Operating face of a sliding control box on a workshop cart.
- Datum: middle of the face, bottom of the box. Plus is to the left, seen from the front.
- It closes a U-shaped sheet box, 510 mm wide inside and 208 mm high, with a 2 mm floor and 2 mm bend radii.
- The lid on top is held by an M6 lock screw, 40 mm behind the face in the middle. An M10 aerial base stands 40 mm behind the face at -200 mm.
- It carries a battery switch (12 mm shaft, two M5 screws 72 mm apart, 86 mm wide body, 57 mm knob), a 52 mm gauge with a 60 mm rim, and three 22 mm devices: stop button, selector and pendant socket.
- An M8 pull knob, 40 mm across, draws out the box, about 22 kg.
- Gloved hands, indoor dust. 60 a year.

All devices sit in one row, 92 mm above the bottom, so each is easy to find and to wire. From +170 to -178 mm come battery switch, gauge, stop, selector and pendant socket. Their centres are 83 to 90 mm apart, which leaves about 30 mm between the switch's knob and the gauge's rim for a gloved hand. The pull knob sits near the middle at 146 mm, so the box runs straight on its slides. Straight above the stop button it would have only 14 mm between the knob and the stop's 40 mm head: too little for a gloved hand, which can press the stop as it pushes the box shut. So the knob's hole is at +35 mm, between stop and gauge, which leaves 30 mm to the stop and 20 mm to the gauge's low rim.

The lid needs something to screw to. Two 50 mm wide tongues fold back 55 mm from the top edge, one for a pressed-in M6 nut and one for the aerial. Small notches beside them keep the bends from tearing. Separate brackets would add parts and welds.

The sheet is 2 mm DC01, which folds cleanly at a 2 mm radius. The lower corners are rounded to nest in the box's bends.

CAD program (CadQuery, mm):

```python
"""Box front. Lies on its face. One folded tongue takes the lid's lock, the other the aerial."""

import cadquery as cq

DECK = 2000
HALF = DECK / 2
CLEAR = {3: 3.4, 4: 4.5, 5: 5.5, 6: 6.6, 8: 9, 10: 11, 12: 13.5, 16: 17.5}  # ISO 273 clearance holes
BOX_W, BOX_H, BOX_Z, BOX_T, BOX_R = 514, 208, 113, 2, 2
TONGUE_L = 55
TONGUE_W = 50
LOCK_M = 6
CLINCH_HOLE = {4: 5.4, 5: 6.4, 6: 8.75}
LOCK_X = -HALF + 40
PANEL_Z, KNOB_Z, ISOLATOR_Y, GAUGE_Y, STOP_Y, SELECTOR_Y, PENDANT_Y = 205, 259, 170, 80, -10, -95, -178
KNOB_Y = 35  # aside of the stop button, so that a gloved hand on the knob clears it
PANEL_HOLE = 22.5
GAUGE_HOLE = 52.5
ISOLATOR_HOLE = 13
ISOLATOR_PITCH = 72
AERIAL_Y = -200
AERIAL_M = 10
SIDES = (-1, 1)

BOX_IN = BOX_W - 2 * BOX_T
FRONT_HOLES = [(PANEL_HOLE, y, PANEL_Z) for y in (STOP_Y, SELECTOR_Y, PENDANT_Y)] + [
    (GAUGE_HOLE, GAUGE_Y, PANEL_Z), (ISOLATOR_HOLE, ISOLATOR_Y, PANEL_Z), (CLEAR[8], KNOB_Y, KNOB_Z),
    *[(CLEAR[5], ISOLATOR_Y + i * ISOLATOR_PITCH / 2, PANEL_Z) for i in SIDES]]  # diameter, y, z
TONGUES = ((0, CLINCH_HOLE[LOCK_M]), (AERIAL_Y, AERIAL_M + 0.3))  # y, hole


def folded(y):
    """Strip of the front with its tongue bent up, TONGUE_W wide about y."""
    outer = BOX_R + BOX_T
    return (
        cq.Workplane("YZ", origin=(y, 0, 0))
        .moveTo(BOX_T, 0)
        .lineTo(BOX_H - outer, 0)
        .tangentArcPoint((outer, outer))
        .lineTo(BOX_H, TONGUE_L)
        .lineTo(BOX_H - BOX_T, TONGUE_L)
        .lineTo(BOX_H - BOX_T, BOX_T + BOX_R)
        .tangentArcPoint((-BOX_R, -BOX_R))
        .lineTo(BOX_T, BOX_T)
        .close()
        .extrude(TONGUE_W / 2, both=True)
    )


part = (
    cq.Workplane("XY")
    .center(0, (BOX_H + BOX_T) / 2)
    .rect(BOX_IN, BOX_H - BOX_T)
    .extrude(BOX_T)
    .edges("|Z")
    .edges("<Y")
    .fillet(BOX_R)
)

for y, d in TONGUES:
    notch = cq.Workplane("XY").center(y, BOX_H).rect(TONGUE_W + 2 * BOX_T, 6 * BOX_T).extrude(BOX_T)
    tongue_hole = cq.Workplane("XZ", origin=(y, BOX_H, LOCK_X + HALF)).circle(d / 2).extrude(BOX_T)
    part = part.cut(notch).union(folded(y)).cut(tongue_hole)

for d, y, z in FRONT_HOLES:
    part = part.cut(cq.Workplane("XY").center(y, z - BOX_Z).circle(d / 2).extrude(BOX_T))

result = part
```
